Output shaft of a belt drive that moves a machine axis along a rack.

Positions are along the shaft from the drive's mounting face; plus is into the drive.

- Rack: module 1.5, 20° pressure angle, 20 mm wide, lying between -41 and -20 mm. Its pitch line is 15 mm from the shaft's axis.
- The shaft reaches the rack through a 38 mm hole.
- Bearings: a 6004 from 0 to 12 mm, and a 6002 from 45 to 54 mm.
- Belt pulley: bore 19 mm with a 6 mm keyway, between 17 and 42 mm.
- The shaft goes in from the rack's side, after the 6004.
- Peak torque 32 N·m, in both directions; up to 320 rpm.
- Wood dust reaches the rack.
- 180 a year.

At 15 mm pitch radius, module 1.5 gives 20 teeth with a tip diameter of 33 mm, which passes the 38 mm hole. A separate pinion would need its own key and hub on a 20 mm shaft, so I cut the teeth on the shaft itself. It is turned from 42CrMo4 and hobbed; the teeth are induction-hardened and the journals ground.

The teeth are 24 mm wide, from -42 to -18 mm, and cover the rack. They are 0.15 mm thin for backlash.

Peak torque gives 32.4 / 0.015 / cos 20° = 2300 N at the teeth, 36 mm from the middle of the 6004. That is 83 N·m, or 105 MPa in the 20 mm journal; the end of the keyway sees about 115 MPa. The bearing sees 2300 × 79.5 / 43.5 = 4.2 kN, against 5 kN static.

From a 25 mm neck the shaft steps down to 20, 19 and 15 mm, so everything slides on from one end. A circlip groove behind the 6002 holds it endways.

The model, in CadQuery:

```python
"""Pinion shaft. The pinion is cut on its shaft; a DIN 471 circlip holds it in the 6002.
The motor's peak puts 4.2 kN on the 6004 (5 kN static), and 105 MPa of bending on its journal."""

import math
import cadquery as cq

BEARING = {6002: (15, 20.4, 32, 9), 6004: (20, 27, 42, 12)}  # bore, inner ring, outside, width
LEAD_IN = 0.5
MODULE, PINION_TEETH, BACKLASH = 1.5, 20, 0.15
RACK_STEP = math.pi * MODULE
PINION_R = MODULE * PINION_TEETH / 2
MOTOR_KEY_FLOOR = 6
BASE_T = 15
PLATE_T = 12
POST_L = 27
MOTOR_FACE = BASE_T + POST_L + PLATE_T
PINION_Z = (-42, -18)
PINION_NECK = 25
PINION_SEAT = 19
KEY_Z = 29


def turned(profile):
    """A profile of (diameter, z) revolved about z."""
    points = [(d / 2, z) for d, z in profile]
    return cq.Workplane("XZ").polyline(points).close().revolve(360, (0, 0, 0), (0, 1, 0))


def involute_teeth(reach):
    base, root, tip = PINION_R * math.cos(math.radians(20)), PINION_R - 1.25 * MODULE, PINION_R + MODULE
    involute = lambda r: math.tan(a := math.acos(base / max(r, base))) - a
    half = lambda r: (RACK_STEP / 2 - BACKLASH) / (2 * PINION_R) + involute(PINION_R) - involute(r)
    at = lambda r, a: (r * math.cos(a), r * math.sin(a))
    step, foot = 2 * math.pi / PINION_TEETH, half(base) + 0.02
    mid = PINION_R + 0.3
    wheel = cq.Workplane("XY", origin=(0, 0, reach[0])).moveTo(*at(root, -foot))
    for a in (k * step for k in range(PINION_TEETH)):
        wheel = (
            wheel
            .threePointArc(at(root + 0.4, a - half(base)), at(base, a - half(base)))
            .threePointArc(at(mid, a - half(mid)), at(tip, a - half(tip)))
            .threePointArc(at(tip, a), at(tip, a + half(tip)))
            .threePointArc(at(mid, a + half(mid)), at(base, a + half(base)))
            .threePointArc(at(root + 0.4, a + half(base)), at(root, a + foot))
            .threePointArc(at(root, a + step / 2), at(root, a + step - foot))
        )
    return wheel.close().extrude(reach[1] - reach[0])


def keyway(width, length, z, floor):
    """Cut into a shaft along z from +x."""
    return cq.Workplane("YZ", origin=(floor, 0, z)).slot2D(length, width, 90).extrude(10)


big, d, groove, end = BEARING[6004][0] + 0.01, BEARING[6002][0] + 0.01, 14.3, MOTOR_FACE + 4
low, high = BEARING[6004][3] + LEAD_IN, MOTOR_FACE - BEARING[6002][3]
steps = [(0, PINION_Z[1]), (PINION_NECK, PINION_Z[1]), (PINION_NECK, 0), (big, 0), (big, low), (PINION_SEAT, low + LEAD_IN), (PINION_SEAT, high), (d, high)]
shaft = (
    turned(steps + [(d, MOTOR_FACE), (groove, MOTOR_FACE), (groove, MOTOR_FACE + 1.1), (d, MOTOR_FACE + 1.1), (d, end - 0.5), (d - 1, end), (0, end)])
    .union(involute_teeth(PINION_Z))
    .cut(keyway(6, 25, KEY_Z, MOTOR_KEY_FLOOR))
)

result = shaft
```
